A beginner's folding quadcopter of about 206 g hangs on four rotors; this propeller serves the two that turn clockwise seen from above. The other two have the same drive hub. Heights are from the top of the drive hub.

- Thrust: 52 g in hover near 5,900 rpm, 85 g near 7,500. The drive gives 6 mN m continuously and 12 for moments.
- Drive hub: 4.7 mm across at the top, 4.87 mm at -8.5, with two flats 3.8 mm apart from -3.5 up. Its top may carry a moulding stub 0.5 mm high, 1.6 mm off the axis along the flats.
- One 1.7 x 6 mm screw, head 3.2 mm across, enters the hub and needs about 4 mm of thread.
- The nearest rotor axes are 176 mm away; with the arms folded, the nearest is 28 mm away at the same height. The motor cover below reaches -9.1.
- Folded, blades pass over a body that reaches -1.3 from 40 mm radius outward.
- Users hit things with it and replace it themselves.
- 200,000 a year.

Little power is available, so I choose a large, slow propeller: 141 mm across, which leaves 35 mm to the next disc if that is the same size. For the same thrust it takes less power than a small, fast one, but more torque: about 4.8 mN m in hover, which the drive gives continuously, and 7.9 at 85 g, which it gives only for moments. Folded, the discs overlap, so the propellers must first be turned parallel, at 50° to the body's axis, and kept so by hand while the front and rear arms of a side fold together; an arm otherwise takes its propeller round with it. Their centre lines then lie 21.5 mm apart, and the blades pass with 5 mm between them. The pitch is about 62 mm along most of the blade. At 5,900 rpm that advances 6 m/s, against some 3.7 m/s of downwash in hover.

The chord is widest, 18.8 mm (17.5 mm seen from above), at 24 mm radius and about 10 mm near the tip. Thickness falls from 2 mm at the root to 0.9 mm. Polypropylene bends in a strike where a stiffer plastic would snap, and two blades and hub mould as one piece.

The socket copies the drive hub with 0.08 mm of play, so the flats carry the torque. The screw's head lies deep in a 7 mm recess on 1.8 mm of plastic, which leaves 4.2 mm of thread. A groove 0.6 mm deep clears the moulding stub whichever way round the propeller is fitted.

This propeller fits all four hubs. On a wrong one it pushes down, and the quadcopter flips at take-off. Without a mark nothing would tell it from the anticlockwise one, so both blades carry the raised letters CW on top near 24 mm radius, 3 mm high and 0.2 mm proud. I ask the designer of the anticlockwise one for CCW in the same place and size. Letters don't keep a propeller off a wrong hub, so the instructions must show which two arms take this one: front left and rear right.

CAD program (FreeCAD, mm):

```python
"""Propeller CW. The top of the drive hub, from which the brief measures heights, lies at z = 47.5. That hub is part of a gear."""

import math

import FreeCAD as App
import Part
from FreeCAD import Vector

DRAFT = 1.5  # degrees, outside walls
FINE = 0.6  # degrees, bosses, ribs and bores
GATE_ROOM = 0.6  # for what is left of a gate
CLEAR = 1.9
GEAR_Z = 32.6
GEAR_HUB = 5
FLATS, FLATS_Z, HUB_TOP, GEAR_GATE = 3.8, 44, 47.5, 1.6  # the gate lies on the hub's top, so far from the axis
PROP_R, PROP_Z = 70.5, 49.5
BLADE = [(2, 8.6, 3.4, 2), (9, 10.6, 5.2, 1.8), (16, 14.8, 6.6, 1.6), (24, 17.5, 7, 1.5), (35, 16.3, 4.7, 1.35), (50, 13.6, 2.7, 1.15), (64, 11, 1.7, 1), (67.5, 10.2, 1.5, 1), (69.5, 8.4, 1.2, 0.95), (PROP_R, 4.6, 0.65, 0.9)]
BLADE_EDGE, CAMBER = 0.55, 0.045
PROP_HUB, PROP_RECESS, PROP_TOP, PROP_SEAT = 10.5, 7, 53.5, 49.3
PROP_NECK, PROP_BOTTOM, PROP_SHOULDER = 7.4, 39, 46
LETTER_H = 0.2
# Outlines of C and W on a blade, read from hub to tip
LETTERS = [
    [(23, 0.95), (23, 1.5), (21.2, 1.5), (20.6, 0.9), (20.6, -0.9), (21.2, -1.5), (23, -1.5), (23, -0.95), (21.4, -0.95), (21.15, -0.7), (21.15, 0.7), (21.4, 0.95)],
    [(23.8, 1.5), (24.5, -1.5), (25.1, -1.5), (25.6, 0.4), (26.1, -1.5), (26.7, -1.5), (27.4, 1.5), (26.8, 1.5), (26.4, -0.3), (25.9, 1.5), (25.3, 1.5), (24.8, -0.3), (24.4, 1.5)],
]
ORIGIN, UP = Vector(0, 0, 0), Vector(0, 0, 1)


def lean(height, degrees):
    return abs(height) * math.tan(math.radians(degrees))


def between(rows, x):
    """The row at x, on curves through the rows that never overshoot them."""
    rates = [[(v - u) / (b[0] - a[0]) for u, v in zip(a, b)] for a, b in zip(rows, rows[1:])]
    slopes = [rates[0], *([2 * p * q / (p + q) if p * q > 0 else 0 for p, q in zip(a, b)] for a, b in zip(rates, rates[1:])), rates[-1]]
    k = min(max(sum(r[0] <= x for r in rows) - 1, 0), len(rows) - 2)
    h = rows[k + 1][0] - rows[k][0]
    t = (x - rows[k][0]) / h
    return [(1 + 2 * t) * (1 - t) ** 2 * a + t * (1 - t) ** 2 * h * p + t * t * (3 - 2 * t) * b + t * t * (t - 1) * h * q for a, b, p, q in zip(rows[k], rows[k + 1], slopes[k], slopes[k + 1])]


def evenly(rows, count):
    """So many rows at even steps along the given ones: a loft through uneven sections bulges."""
    run = [0]
    for a, b in zip(rows, rows[1:]):
        run.append(run[-1] + math.dist(a, b))
    return [between([(s, *r) for s, r in zip(run, rows)], run[-1] * k / (count - 1))[1:] for k in range(count)]


def polygon(points):
    """A closed wire through the points."""
    points = [Vector(*p) for p in points]
    return Part.makePolygon(points + points[:1])


def belt(circles, z=0, inset=0):
    """The outline that a belt takes round circles (x, y, radius), anticlockwise."""
    circles = [(Vector(x, y, z), max(r - inset, 0.05)) for x, y, r in circles]
    normals = []
    for (a, ra), (b, rb) in zip(circles, circles[1:] + circles[:1]):
        normals.append(math.atan2((b - a).y, (b - a).x) - math.acos((ra - rb) / (b - a).Length))
    rim = lambda circle, angle: circle[0] + Vector(math.cos(angle), math.sin(angle), 0) * circle[1]
    edges = []
    for k, circle in enumerate(circles):
        start, end = normals[k - 1], normals[k]
        edges.append(Part.Arc(rim(circle, start), rim(circle, start + (end - start) % math.tau / 2), rim(circle, end)).toShape())
        edges.append(Part.LineSegment(rim(circle, end), rim(circles[(k + 1) % len(circles)], end)).toShape())
    return Part.Wire(edges)


def drafted(circles, z0, z1, draft=DRAFT):
    """A belt outline at z0, drawn to z1 with draft."""
    return Part.makeLoft([belt(circles, z0), belt(circles, z1, lean(z1 - z0, draft))], True, True)


def block(x0, x1, y0, y1, z0, z1, draft=FINE):
    """A rib or window: its rectangle at z0, narrowing toward z1."""
    ring = lambda z, d: polygon([(x0 + d, y0 + d, z), (x1 - d, y0 + d, z), (x1 - d, y1 - d, z), (x0 + d, y1 - d, z)])
    return Part.makeLoft([ring(z0, 0), ring(z1, lean(z1 - z0, draft))], True, True)


def post(z0, z1, d, draft=FINE):
    """A boss or hole: d across at z0, narrowing toward z1; with a negative draft it widens."""
    if not draft:
        return Part.makeCylinder(d / 2, z1 - z0, Vector(0, 0, z0))
    return Part.makeCone(d / 2, d / 2 - lean(z1 - z0, draft), z1 - z0, Vector(0, 0, z0))


def turned(points):
    """A profile of (radius, z) revolved about the upright axis."""
    return Part.Face(polygon([(r, 0, z) for r, z in points])).revolve(ORIGIN, UP, 360)


def blade_lines(row, way):
    """Leading edge, middle and trailing edge of a blade section's mean line. way: 1 anticlockwise, -1 clockwise."""
    r, chord, rise, _ = row
    return [Vector(r, way * chord / 2, PROP_Z + rise / 2), Vector(r, way * chord / 10, PROP_Z + rise / 10 + CAMBER * chord), Vector(r, -way * chord / 2, PROP_Z - rise / 2)]


def blade_rows():
    return evenly(BLADE, 26)


def spline(points, parameters):
    curve = Part.BSplineCurve()
    curve.interpolate(Points=points, Parameters=parameters)
    return curve.toShape()


def blade(way):
    wires = []
    for row in blade_rows():
        top, under = ([p + Vector(0, 0, side * t / 2) for p, t in zip(blade_lines(row, way), (BLADE_EDGE, row[3], BLADE_EDGE))] for side in (1, -1))
        wires.append(Part.Wire([
            spline(top, [0.0, 0.4, 1.0]),
            Part.LineSegment(top[2], under[2]).toShape(),
            spline(under[::-1], [0.0, 0.6, 1.0]),
            Part.LineSegment(under[0], top[0]).toShape(),
        ]))
    return Part.makeLoft(wires, True, False, False, 8)


def letter(outline, way):
    """A letter raised on a blade's top: what its outline cuts from the blade, set higher by LETTER_H."""
    column = Part.Face(polygon([(x, y, 0) for x, y in outline])).extrude(Vector(0, 0, PROP_TOP))
    return column.common(blade(way).translated(Vector(0, 0, LETTER_H))).Solids[0]


def gear_hub(grow=0):
    """The gear's tall hub with its two flats, or the propeller's socket for it. The flats take the torque, so that the screw has none."""
    hub = post(GEAR_Z, HUB_TOP, GEAR_HUB + grow)
    return hub.cut([block(-4, 4, *sorted((side * (FLATS + grow) / 2, side * 4)), FLATS_Z + grow, HUB_TOP + 1, -FINE) for side in (1, -1)])


way = -1

hub, neck = PROP_HUB / 2, PROP_NECK / 2
prop = turned([(0, PROP_BOTTOM), (neck - 0.1, PROP_BOTTOM), (neck, PROP_SHOULDER - 1.5), (hub - 0.05, PROP_SHOULDER + 1), (hub, PROP_Z), (hub - 0.05, PROP_TOP - 0.5), (hub - 0.5, PROP_TOP), (0, PROP_TOP)])
prop = prop.fuse([blade(way), blade(way).rotated(ORIGIN, UP, 180)])
prop = prop.fuse([letter(outline, way).rotated(ORIGIN, UP, a) for outline in LETTERS for a in (0, 180)])  # on both blades, for balance
prop = prop.removeSplitter()
prop = prop.cut([post(PROP_SEAT, PROP_TOP, PROP_RECESS, -FINE), post(HUB_TOP, PROP_SEAT, CLEAR, 0)])
prop = prop.cut([gear_hub(0.08), turned([(0, PROP_BOTTOM), (GEAR_HUB / 2 + 0.25, PROP_BOTTOM), (GEAR_HUB / 2 - 0.25, PROP_BOTTOM + 0.5), (0, PROP_BOTTOM + 0.5)])])
prop = prop.cut(drafted([(side * GEAR_GATE, 0, GATE_ROOM) for side in (1, -1)], HUB_TOP, HUB_TOP + GATE_ROOM))  # clears the gear's gate either way round

result = prop.Solids[0]
Part.show(result)
```
